- Fixes a small rotary drive inside a robot's calf. The drive's crank pulls a rod that moves the ankle. 600 a year.
- Datum: the drive's axis, and the plane of three bosses in the calf on which this part lies. u is forward, v up, and the bosses are on the right.
- Bosses: M4 threads at (25, 29), (20, −32) and (−46, −9). The first two also hold hollow dowels of 6 mm, standing 3 mm proud.
- The drive's output bearing is 55 mm outside and 10 mm wide. Its front face lies 2 mm behind the boss plane, and its outer ring may be backed down to 49 mm.
- Drive housing: 66 mm across, six M3 threads on a 60.5 mm circle, one of them straight above the axis. The drive's front face lies 10 mm behind the boss plane, and is recessed for the bearing's last 2 mm.
- The crank's 43 mm hub turns through the middle, and its arm sweeps past 0.6 mm outside the boss plane.
- Rod force: 1.6 kN in mid range and up to 2.9 kN at its ends, 13 mm outside the boss plane; drive torque 52 N m.
- Enclosed, dry, some grease.

The rod pulls outside the boss plane, so the bearing should sit in the piece that meets the bosses. I use a 10 mm plate of 6061-T6 with an 8 mm deep bore for the bearing's outer ring. The 2 mm left in front forms a lip with a 49 mm opening. It holds the ring and clears the crank's hub.

The disc is 68 mm across, to cover the housing. Three ears reach the bosses, with flanks tangent to the disc, so there is no notch where they join it.

The two hollow dowels stand 61 mm apart, 22 mm ahead of the drive's axis. Torque and the largest rod force, which is nearly vertical, turn the plate about them with 52 + 2.9 × 22 = 116 N m, or 1.9 kN on each. Half the rod force adds 1.45 kN at right angles. Together that is 2.4 kN on 14.4 mm² of sleeve, or about 170 MPa, which hardened steel takes. The M4 screws clamp the plate and take the rod's tilting pull.

The laser cuts outline and opening; the mill makes bore and holes. Six M3 screws are countersunk in the face that lies on the bosses, so nothing stands proud there.

The model, in CadQuery:

```python
"""Ankle plate B. X is u, Y is v, and Z points to the bosses, whose plane is at z = 10."""

import math
import cadquery as cq

LEAD = 0.4
CLEAR = {3: 3.4, 4: 4.5}
SUNK = 2.24  # head of ISO 10642, in diameters
TIGHT = 0.01
ROLLER = (30, 55, 10)  # crossed roller bearing: bore, outside, width
LIP = 2
MOUNT = (6, 3, 60.5)  # screws into the housing: count, thread, circle
ANKLE_SHOULDERS = (36, 49)
PLATE_EARS = [(25, 29), (20, -32), (-46, -9)]
PLATE_R = 34
EAR_R = 5.5
ANKLE_PLATE_T = 10
SLEEVE = (4.2, 6, 6)  # hollow dowels round the screws of the two front ears: bore, outside, length


def turned(profile):
    """A profile in radius, z, revolved about Z."""
    return cq.Workplane("XZ").polyline(profile).close().revolve(360, (0, 0, 0), (0, 1, 0))


def ankle_plate_outline():
    """A disc with three ears, whose flanks are its tangents."""
    flanks = []
    for u, v in PLATE_EARS:
        angle = math.atan2(v, u)
        spread = math.acos((PLATE_R - EAR_R) / math.hypot(u, v))
        ends = []
        for a in (angle + spread, angle - spread):
            cos, sin = math.cos(a), math.sin(a)
            ends.append(((PLATE_R * cos, PLATE_R * sin), (u + EAR_R * cos, v + EAR_R * sin)))
        flanks.append(ends)

    start = flanks[0][0][0]
    plate = cq.Workplane("XY").moveTo(*start)
    for i, ((_, ear_start), (disc_end, ear_end)) in enumerate(flanks):
        following = flanks[(i + 1) % len(flanks)][0][0]
        plate = (
            plate.lineTo(*ear_start)
            .tangentArcPoint(ear_end, relative=False)
            .lineTo(*disc_end)
            .tangentArcPoint(following, relative=False)
        )
    return plate.close()


part = ankle_plate_outline().extrude(ANKLE_PLATE_T)
part = part.faces(">Z").workplane(origin=(0, 0, 0)).hole(ANKLE_SHOULDERS[1])

# The module's output bearing sits in a bore on one face, and the other lies on the shin's bosses.
r = (ROLLER[1] - TIGHT) / 2
depth = ANKLE_PLATE_T - LIP
part = part.cut(turned([(0, -0.1), (r + LEAD + 0.1, -0.1), (r, LEAD), (r, depth), (0, depth)]))

# countersunk screws into the housing
part = (
    part.faces(">Z")
    .workplane(origin=(0, 0, 0))
    .polarArray(MOUNT[2] / 2, 180 / MOUNT[0], 360, MOUNT[0])
    .cskHole(CLEAR[MOUNT[1]], SUNK * MOUNT[1], 90)
)

# screws of the ears
part = part.faces(">Z").workplane(origin=(0, 0, 0)).pushPoints(PLATE_EARS).hole(CLEAR[4])

# reamed seats of the sleeves, with the drill's point
r = SLEEVE[1] / 2
low = ANKLE_PLATE_T - SLEEVE[2] / 2 - 0.5
point = math.tan(math.radians(20))
ream = turned([(0, low - r * point), (r, low), (r, ANKLE_PLATE_T + 0.1), (0, ANKLE_PLATE_T + 0.1)])
for u, v in PLATE_EARS[:2]:
    part = part.cut(ream.translate((u, v, 0)))

result = part
```
